- Keeps a 3 mm sheet guide, 3 m long, straight along its foot, beside a moving belt.
- Datum: belt's underside at the foot of the rise; s along the guide, n up it.
- It lies along the guide's back. The free strip there runs from n 22.5 (a plastic wear strip) to n 50 (the webs of the posts).
- The posts' outer legs leave 45 mm behind the guide.
- A plastic shoe ends at s 60; the guide ends near s 3025.
- The posts hold the guide at spacings of up to 755 mm.
- Load: 200 N outward between two posts, from goods wedged across the belt.
- The guide is plain steel and gets its zinc bath after welding.
- 120 a year.

The strip is only 27.5 mm high, and the push is sideways, so the section needs depth outward and little weight. A round tube of 25 × 1.5 mm fits with 1 mm below and 1.5 mm above, and needs no set angle when it is welded.

With 200 N midway between posts 755 mm apart, the moment is 38 Nm. The tube's 614 mm³ then sees about 61 MPa and it bends 1.1 mm, without counting the sheet. S235 is ample.

It is sawn to 2,920 mm and runs from s 65 to 2985, so it starts 5 mm past the shoe. The ends stay open: zinc flows through freely, and no vent holes are needed.

The part in CadQuery (millimetres):

```python
"""Stiffener, drawn about its own axis: z is the brief's s, and the axis lies at n 36, 12.5 mm off the guide's back."""

import cadquery as cq

STIFFENER_D = 25
STIFFENER_WALL = 1.5
STIFFENER_RUN = (65, 2985)


def ring(inside, outside, start, end):
    return (
        cq.Workplane("XY", origin=(0, 0, start))
        .circle(outside / 2)
        .circle(inside / 2)
        .extrude(end - start)
    )


result = ring(STIFFENER_D - 2 * STIFFENER_WALL, STIFFENER_D, *STIFFENER_RUN)
```
